This is the lift-out tank of a crop-spraying drone: 16 L of chemical plus room for foam, carried by hand, 200 a year. It hangs on a deck 344 mm above the ground, through an opening that guides narrow to 176 by 267 mm with 17.5 mm corners; from the opening's centre there is room for 160 mm to each side (190 mm from 150 mm up), 165 mm forward and 96 mm aft above the deck, and 350 mm up. Two sprung bolts, 10 mm square, hold it down with up to 355 N each, centred 62 mm below the deck's top and 49.5 mm forward, their tips 120 mm from the centre line, and it also takes a 120 mm threaded filler ring with an 87.8 mm spigot, two 36 mm port bosses with 16 mm bores at its lowest level, and four 36 mm feet, 55 mm high.

A hollow shape with a handle, resistant to chemicals, at 200 a year suits rotomoulded HDPE. The wall is 3 mm, and the mould parts through the neck and the hollow handle.

The sump is 173 by 264 mm, so it has 1.5 mm of play on each side. Above the deck the body widens to 308 mm, and that shoulder carries the load. The sump's flat floor lies 239 mm below the deck's top and leaves room for the feet.

Deep recesses with 20 mm radii stiffen the broad front and rear walls. They bring the volume to about 18 L at the lip, by estimate. Ticks on the back mark 12 to 16 L.

Each bolt enters a groove 17 mm deep, whose level floor lies 1.5 mm under it. The groove runs out at the front, so that half of the mould still draws. The cooling tank shrinks tight onto the mould in the recesses, the grooves and the handle's opening, and would bind on sides parallel to the draw. So the sides of the recesses and the grooves' roofs open outward by 2°, which is 2 mm over the deepest recess's 56 mm; the grooves' floors stay level for the bolts, and the tank shrinks away from their backs. The mould's aft half cores the handle's opening up to the rounding of its front edge, which the front half forms. The opening widens aft by 2°, which is 1.3 mm on each side over its 38 mm and leaves no ridge under the fingers. The filler hole is routed to 88 mm and the two ports are drilled afterwards; ring, bosses and feet are welded on.

The part in CadQuery (millimetres):

```python
"""Tank. The nose points to -x, and z is the height above the ground. The opening's centre is at x = 44.5, y = 0, and the deck's top at z = 344."""

import math
import cadquery as cq

ARM_Z = 316
BAY_H = 50
PLATE_T = 3
DECK_UNDER = ARM_Z + BAY_H / 2
DECK_TOP = DECK_UNDER + PLATE_T
TANK_LATCH_Z = 282
TANK_BOLT = 10
LEFT = -1
RIGHT = 1
TANK_X, TANK_WALL = 37, 3
DRAFT = math.tan(math.radians(2))  # of the faces that the cooling tank grips in its mould
TOP_X, TOP_HALF, TOP_SIDE_Z, TOP_CROWN_Z, TOP_CORNER_R, TOP_END_R, SHOULDER_R = (-106, 136), 154, 497, 526, 36, 30, 7
SUMP_X, SUMP_HALF, SUMP_Z, SUMP_CORNER_R, SUMP_END_R = (-42, 131), 132, 105, 34, 16
FRONT_RECESS, REAR_RECESSES, RECESS_R, RECESS_EDGE_R = ((-150, -50), 94, (300, 464)), [((88, 180), 92, (368, 470)), ((78, 180), 96, (146, 324))], 20, 6
GROOVE_END, GROOVE_DEPTH, GROOVE_H, GROOVE_R, GROOVE_GAP = 12, 17, 24, 3, 1.5  # for the latches: its aft end; the gap lies under the bolt
LITRE_Z, TICK_Y, TICK_L, TICK_W, TICK_H = {12: 416, 13: 435, 14: 455, 15: 472, 16: 487}, -102, (10, 22), 2, 0.5  # on the back; the long tick is the full load
NECK_BEAD = (30, 150, 85, 2.5)  # a plain bead part of the way round the throat, below the filler ring: depth, angle from, sweep, radius
NECK_AT = (-124, 571)
NECK_LEAN = 14
RING_H = 19
FILLER_D = 88
NECK_EDGE_R = 6
NECK_BLEND = 12
HANDLE_BLEND = 5
NECK_ROWS = [(27, 56, 0), (35, 56, 1), (45, 58, 4), (55, 64, 11), (69, 72, 21), (107, 76, 32)]  # depth, radius, shift inboard
HANDLE_W, HANDLE_R = 38, 7
HANDLE_OUT = [(151, 460), (148, 520), (136, 578), (45, 591), (-30, 575), (-90, 536)]
HANDLE_IN = [(-90, 505), (-46, 505), (-42, 549), (45, 568), (113, 558), (120, 520), (80, 480)]
OUTLET_X = 22
OUTLET_D = 16
SENSOR_X = 72


def corner(before, at, after, radius):
    """Where an arc of that radius leaves the first side, its middle, and where it meets the second."""
    back, on = (before - at).normalized(), (after - at).normalized()
    half = back.getAngle(on) / 2
    reach = radius / math.tan(half)
    return at + back * reach, at + (back + on).normalized() * (radius * (1 / math.sin(half) - 1)), at + on * reach


def outline(work, points, radius=0):
    """A closed wire through the points, its corners rounded by one radius or by a radius each."""
    points = [cq.Vector(*p) for p in points]
    radii = radius if isinstance(radius, list) else [radius] * len(points)
    for k, (p, r) in enumerate(zip(points, radii)):
        start, middle, end = corner(points[k - 1], p, points[(k + 1) % len(points)], r) if r else (p, p, p)
        work = work.lineTo(start.x, start.y) if k else work.moveTo(start.x, start.y)
        if r:
            work = work.threePointArc(middle, end)
    return work.close()


def blended(joined, parts, radius):
    """The joined body, with the edges rounded that none of its parts had."""
    had = cq.Compound.makeCompound([edge for part in parts for edge in part.edges().vals()])

    def is_new(edge):
        return had.distance(cq.Vertex.makeVertex(*edge.positionAt(0.5).toTuple())) > 1e-3

    return joined.edges().filter(is_new).fillet(radius)


def both(half):
    return -half, half


def neck_place():
    return cq.Location((TANK_X, *NECK_AT), (1, 0, 0), NECK_LEAN)


def tank_top(inset):
    half, side = TOP_HALF - inset, TOP_SIDE_Z - inset
    section = (
        cq.Sketch()
        .arc((-half, side), (0, TOP_CROWN_Z - inset), (half, side))
        .segment((half, DECK_TOP + inset))
        .segment((-half, DECK_TOP + inset))
        .close()
        .assemble()
        .vertices(">Y")
        .fillet(TOP_CORNER_R - inset)
    )
    return (
        cq.Workplane("YZ", origin=(TOP_X[0] + inset, 0, 0))
        .placeSketch(section)
        .extrude(TOP_X[1] - TOP_X[0] - 2 * inset)
        .faces("<X or >X")
        .edges()
        .filter(lambda e: e.Center().z > DECK_TOP + 10)
        .fillet(TOP_END_R - inset)
        .faces("<Z")
        .edges()
        .fillet(SHOULDER_R - inset)
    )


def tank_sump(inset):
    half = SUMP_HALF - inset
    corners = [(-half, SUMP_Z + inset), (half, SUMP_Z + inset), (half, DECK_TOP + 40), (-half, DECK_TOP + 40)]
    return (
        outline(cq.Workplane("YZ", origin=(SUMP_X[0] + inset, 0, 0)), corners, [SUMP_CORNER_R - inset] * 2 + [0, 0])
        .extrude(SUMP_X[1] - SUMP_X[0] - 2 * inset)
        .faces("<X or >X")
        .edges()
        .filter(lambda e: e.Center().z < DECK_TOP)
        .fillet(SUMP_END_R - inset)
    )


def tank_handle(inset):
    """The aft half of the mould cores its opening, which widens that way by the draft."""
    radii = [0, 200, 28, 200, 200, 0, 0, 0, 12, 170, 16, 20, 0]
    half = HANDLE_W / 2 - inset
    band = outline(cq.Workplane("YZ", origin=(TANK_X - half, 0, 0)), HANDLE_OUT + HANDLE_IN, radii)
    if inset:
        band = band.offset2D(-inset, "intersection")
    opening, reach = outline(cq.Workplane("YZ", origin=(TANK_X, 0, 0)), HANDLE_IN[1:], radii[7:]).val(), HANDLE_W / 2 + 1
    # The core cuts 0.2 into the band even at its narrow end
    core = [opening.offset2D(inset + 0.2 + (x + reach) * DRAFT, "intersection")[0].moved(cq.Location((x, 0, 0))) for x in both(reach)]
    return (
        band.extrude(2 * half)
        .cut(cq.Workplane(obj=cq.Solid.makeLoft(core)))
        .faces("<X or >X")
        .edges()
        .fillet(HANDLE_R - inset)
    )


def tank_neck(inset):
    """A flat-topped throat that flares inboard into the crown."""
    throat, radius, _ = NECK_ROWS[0]
    stub = [(0, -RING_H - inset), (radius - inset, -RING_H - inset), (radius - inset, -throat), (0, -throat)]
    rows = [
        cq.Wire.makeCircle(r - inset, cq.Vector(0, shift, -depth - inset / 2 * (depth > throat)), cq.Vector(0, 0, 1))
        for depth, r, shift in NECK_ROWS
    ]
    neck = cq.Workplane(obj=cq.Solid.makeLoft(rows)).union(
        outline(cq.Workplane("XZ"), stub, [0, NECK_EDGE_R - inset, 0, 0]).revolve(360, (0, 0, 0), (0, 1, 0))
    )
    return cq.Workplane(obj=neck.val().moved(neck_place()))


def tank_shoulder(inset):
    """Inside, the wall turns the corner from the sump to the shoulder on a bevel."""
    sections = []
    for out, rise in ((-0.5, -2.4), (2.1, 0.2)):
        (x0, x1), y = (SUMP_X[0] + inset - out, SUMP_X[1] - inset + out), SUMP_HALF - inset + out
        work = cq.Workplane("XY", origin=(0, 0, DECK_TOP + inset + rise))
        sections.append(outline(work, [(x0, -y), (x0, y), (x1, y), (x1, -y)], SUMP_END_R - inset + out).val())
    return cq.Workplane(obj=cq.Solid.makeLoft(sections))


def tank_recess(x, half, z, inset, radius=RECESS_R, level=False):
    """Its sides open by the draft toward its mouth, at the front or the back of the tank. In a level one only the roof does."""
    (x0, x1), (low, high), y = (x[0] - inset, x[1] + inset), (z[0] - inset, z[1] + inset), half + inset
    out = (x1 - x0) * DRAFT
    roof = (out, 0) if x1 < TANK_X else (0, out)  # at x0 and at x1
    rest = (0, 0) if level else roof
    side_view = [(x0, low - rest[0]), (x1, low - rest[1]), (x1, high + roof[1]), (x0, high + roof[0])]
    plan = [(x0, -y - rest[0]), (x1, -y - rest[1]), (x1, y + rest[1]), (x0, y + rest[0])]
    return (
        outline(cq.Workplane("XZ", origin=(0, 2 * y, 0)), side_view)
        .extrude(4 * y)
        .intersect(outline(cq.Workplane("XY"), plan).extrude(2 * high))
        .edges()
        .fillet(radius + inset)
    )


def tank_groove(side, inset):
    """Its level floor is the ledge that a latch holds down. It runs out at the front, the way that half of the mould draws"""
    ledge = TANK_LATCH_Z - TANK_BOLT / 2 - GROOVE_GAP
    groove = tank_recess((TOP_X[0], GROOVE_END), GROOVE_DEPTH, (ledge, ledge + GROOVE_H), inset, GROOVE_R, level=True)
    return groove.translate((0, side * SUMP_HALF, 0))


def neck_bead():
    depth, start, sweep, radius = NECK_BEAD
    bead = (
        cq.Workplane("XZ")
        .moveTo(NECK_ROWS[0][1] - 0.5, -depth)
        .circle(radius)
        .revolve(sweep, (0, 0, 0), (0, 1, 0))
        .faces("%PLANE")
        .edges()
        .fillet(radius - 0.5)
    )
    return cq.Workplane(obj=bead.val().moved(neck_place() * cq.Location((0, 0, 0), (0, 0, 1), start)))


def litre_ticks():
    ticks = cq.Workplane("YZ", origin=(TOP_X[1] - 10, 0, 0))
    for litres, z in LITRE_Z.items():
        length = TICK_L[litres == max(LITRE_Z)]
        ticks = ticks.moveTo(TICK_Y - length / 2, z).rect(length, TICK_W)
    return ticks.extrude(11).intersect(tank_top(-TICK_H))


def tank_body(inset=0):
    body = tank_top(inset)
    for lobe, blend in ((tank_neck(inset), NECK_BLEND), (tank_handle(inset), HANDLE_BLEND)):
        body = blended(body.union(lobe), (body, lobe), blend + inset)
    front, *rear = (tank_recess(*recess, inset) for recess in (FRONT_RECESS, *REAR_RECESSES))
    body = blended(body.cut(front), (body, front), RECESS_EDGE_R - inset)
    body = body.union(tank_sump(inset))
    for recess in rear + [tank_groove(side, inset) for side in (LEFT, RIGHT)]:
        body = blended(body.cut(recess), (body, recess), RECESS_EDGE_R - inset)
    if inset:
        return body.union(tank_shoulder(inset))
    return body.union(neck_bead()).union(litre_ticks())


outside, inside = tank_body(), tank_body(TANK_WALL)
filler = (
    cq.Workplane(cq.Plane(neck_place()))
    .workplane(offset=1 - RING_H)
    .circle(FILLER_D / 2)
    .extrude(-(TANK_WALL + 2))
)
outlets = (
    cq.Workplane("XY", origin=(0, 0, SUMP_Z - 1))
    .pushPoints([(OUTLET_X, 0), (SENSOR_X, 0)])
    .circle(OUTLET_D / 2)
    .extrude(TANK_WALL + 2)
)

result = outside.cut(inside).cut(filler).cut(outlets)
```
